Sawdust is sucked out of a bandsaw's wheel housing through a hose. The hose needs a connection on the housing's back.

- The back is 2 mm aluminium sheet with a 92 mm hole.
- The hose ends in a cuff for a 100 mm outside diameter, held by a worm-drive clip 22 mm wide. A screwdriver must reach the clip.
- 550 m³ of air an hour passes, and dry sawdust must not settle.
- The robot swings the saw, so the hose tugs at the connection and weight should be low.
- Ten a year.

The cuff gives the outside, 100 mm, and the air decides how much wall there can be. With a 2 mm wall the bore is 96 mm, and 550 m³/h passes at 0.153 / 0.00724 = 21 m/s, fast enough to carry dry sawdust.

A length of aluminium tube does the whole job. It is sawn square at 90 mm and welded to the sheet round its outside. The 2 mm wall matches the sheet, so both take the weld's heat evenly. Its end stands on the sheet outside the 92 mm hole, which leaves a 2 mm ledge inside and makes its exact position uncritical.

With the clip near the free end, some 66 mm of tube stay clear behind it, so its screw can be turned away from the housing. There is no bead, as the clip grips the plain tube. The tube weighs about 0.15 kg and is powder-coated with the housing.

The model, in CadQuery:

```python
"""Dust spigot."""

import cadquery as cq

SPIGOT = (100, 2, 90)

result = (
    cq.Workplane("XY")
    .circle(SPIGOT[0] / 2)
    .circle(SPIGOT[0] / 2 - SPIGOT[1])
    .extrude(SPIGOT[2])
)
```
